This face cover closes the front of a robot's ball-shaped head, 130 mm in radius, and must show two lit eyes while hiding the boards round them. Measured from the ball's centre, it lies in a recess 209 mm wide, from 64.5 above to 76.5 below, bounded by arcs of 151.5 mm radius at the sides and 901.5 above and below, with 21.5 mm corners; the recess has a ledge 8.5 wide on a sphere of 126.4 mm radius, and a 17 mm camera barrel on the centre line, carried by a steel post from the head's floor 116 below, ends 0.8 under the ball's surface. The head is moulded nylon that swells with damp, guests touch the face and staff wipe it, a technician must be able to take it off, and 600 are made a year.

Smoked acrylic lets the eyes shine through and keeps the unlit parts dark. A sheet drawn over a dome takes the ball's curve, and the former is cheap enough for 600 a year.

The outer face has the ball's own 130 mm radius, so it lies flush. At 2.5 mm thick it leaves 1.1 mm above the ledge, which is room for double-sided foam tape. The tape shears as the nylon swells, needs no screws through the face, and peels off for service.

The outline is routed to 206 × 138 mm with 20 mm corners. That keeps a 1.5 mm gap to the recess all round, which also takes up moulding error. The outline is cut straight from the front, in one setting.

The camera needs a clear view, so a 20 mm hole on the centre line leaves 1.5 mm round its barrel. The head's swelling asks for that much: nylon grows about 0.6% in the damp of room air, which lifts the cover 0.7 mm over the 116 mm from the head's floor, while the steel post keeps the barrel where it was. An 18 mm hole, with 0.5 mm all round, would foul the barrel by 0.2 mm; this one keeps 0.8 mm clear for setting the cover by hand.

The part in FreeCAD (millimetres):

```python
"""Visor, built where it stands on the robot: the ball's centre is at (0, 4, 1430), front is -Y and up is +Z."""

import math

import FreeCAD as App
import Part
from FreeCAD import Vector

MID_Y = 4  # the ball's centre, fore and aft
HEAD_R = 130
HEAD_Z = 1430
VISOR_T = 2.5
VISOR_CORNER = 20
LENS_HOLE = 20  # 1.5 all round the camera's barrel, for damp nylon lifts the cover 0.7 past it
VISOR_HALF, VISOR_TOP, VISOR_BOTTOM, VISOR_WIDEST, VISOR_SIDE_R, VISOR_BROW_R = 103, 63, -75, 0, 150, 900  # about the head's middle

CENTRE = Vector(0, MID_Y, HEAD_Z)
FRONT = Vector(0, -1, 0)


def round_corner(brow_z, up):
    """The start, middle and end of a right-hand corner's arc, from the side to the brow; up is 1 at the top, -1 at the bottom."""
    side = Vector(VISOR_HALF - VISOR_SIDE_R, 0, VISOR_WIDEST)
    brow = Vector(0, 0, brow_z)
    side_r = VISOR_SIDE_R - VISOR_CORNER
    brow_r = VISOR_BROW_R - VISOR_CORNER

    # The corner's centre is where the two circles, drawn in by its radius, cross
    distance = (brow - side).Length
    along = (brow - side).normalize()
    across = Vector(-up * along.z, 0, up * along.x)
    a = (side_r**2 - brow_r**2 + distance**2) / (2 * distance)
    centre = side + along * a + across * math.sqrt(side_r**2 - a**2)

    from_side = (centre - side).normalize()
    from_brow = (centre - brow).normalize()
    middle = (from_side + from_brow).normalize()
    return [centre + v * VISOR_CORNER for v in (from_side, middle, from_brow)]


def visor_outline():
    """A barrel shape: what four circles share, with round corners."""
    top = round_corner(VISOR_TOP - VISOR_BROW_R, 1)
    bottom = round_corner(VISOR_BOTTOM + VISOR_BROW_R, -1)
    top_left = [Vector(-p.x, p.y, p.z) for p in top]
    bottom_left = [Vector(-p.x, p.y, p.z) for p in bottom]
    arcs = [
        (bottom[0], Vector(VISOR_HALF, 0, VISOR_WIDEST), top[0]),
        (top[0], top[1], top[2]),
        (top[2], Vector(0, 0, VISOR_TOP), top_left[2]),
        (top_left[2], top_left[1], top_left[0]),
        (top_left[0], Vector(-VISOR_HALF, 0, VISOR_WIDEST), bottom_left[0]),
        (bottom_left[0], bottom_left[1], bottom_left[2]),
        (bottom_left[2], Vector(0, 0, VISOR_BOTTOM), bottom[2]),
        (bottom[2], bottom[1], bottom[0]),
    ]
    return Part.Face(Part.Wire([Part.Arc(*points).toShape() for points in arcs]))


def ball(radius):
    """A ball about the head's middle."""
    return Part.makeSphere(radius, CENTRE)


visor = visor_outline().translated(CENTRE).extrude(FRONT * (HEAD_R + 10))
visor = visor.common(ball(HEAD_R))
visor = visor.cut(ball(HEAD_R - VISOR_T))
visor = visor.cut(Part.makeCylinder(LENS_HOLE / 2, HEAD_R + 10, CENTRE, FRONT))

result = visor
Part.show(result)
```
